- Fifty a year.
- Seals a service hatch in the sloping rear wall of an outdoor robot's hull, to IP65. The hatch is opened whenever the deck's wiring is unplugged.
- Datum: the middle of the opening, which is 340 × 320 mm.
- Hatch: flat sheet, 1.5 mm thick, 388 × 368 mm.
- Twelve M4 screws: at x = ±182 and ±61 along both edges y = ±172, and at y = ±57 along both edges x = ±182.
- Each screw clamps a loose metal spacer, 8 mm across and 2 mm high, between wall and hatch.
- A cover keeps off direct sun and most of the rain; −10 to 40 °C.

The hatch is only 1.5 mm thick and its screws stand about 120 mm apart, so the seal has to close under little force. Solid rubber would bow the sheet between screws. I use closed-cell EPDM foam, 3 mm thick. The spacers stop the hatch at 2 mm, so at the screws the foam is squeezed by a third, however hard they are turned. Midway between them it pushes hatch and wall, both of 1.5 mm aluminium, apart by roughly 0.4 mm, which leaves a squeeze of about a fifth. That still seals, but only with a soft grade: order one that needs no more than 0.04 N/mm² for a squeeze of a third.

The frame is 10 mm wide and runs along the line of the screws. A hole of 8.4 mm for each spacer would almost cut it through, so it widens there to a ring 18.4 mm across, with 5 mm of foam all round. The rings stay about 3 mm inside the hatch's edge and 3 mm off the opening.

It is cut in one piece by laser from sheet. That leaves no joints to leak and needs no cutting die for 50 a year.

The part in build123d (millimetres):

```python
"""Rear hatch gasket."""

from build123d import *

SPACER_D = {3: 6, 4: 8, 5: 10}  # of the rings that a screw clamps, beside a foam gasket
FOAM_T = 3
FOAM_W = 10
REAR_WAY, HATCH_RIM = (340, 320), 24  # the opening; how far the hatch reaches beyond it on each side


def round_about(size, counts, margin):
    """Screws round an opening, a margin outside it: so many along each long and each short side, corners included."""
    x, y = size[0] / 2 + margin, size[1] / 2 + margin
    spread = lambda half, count: [half * (2 * k / (count - 1) - 1) for k in range(count)]
    return [(u, s * y) for s in (-1, 1) for u in spread(x, counts[0])] + [(s * x, v) for s in (-1, 1) for v in spread(y, counts[1])[1:-1]]


REAR_SCREWS = round_about(REAR_WAY, (4, 4), HATCH_RIM / 2)
size = [side + HATCH_RIM for side in REAR_WAY]
middle = (0, 0)
screws = REAR_SCREWS
d = 4

hole = SPACER_D[d] + 0.4
with BuildPart() as gasket:
    with BuildSketch():
        with Locations(middle):
            RectangleRounded(size[0] + FOAM_W, size[1] + FOAM_W, 4)
            RectangleRounded(size[0] - FOAM_W, size[1] - FOAM_W, 4, mode=Mode.SUBTRACT)
        with Locations(*screws):
            Circle(hole / 2 + 5)
            Circle(hole / 2, mode=Mode.SUBTRACT)
    extrude(amount=FOAM_T)

result = gasket.part
```
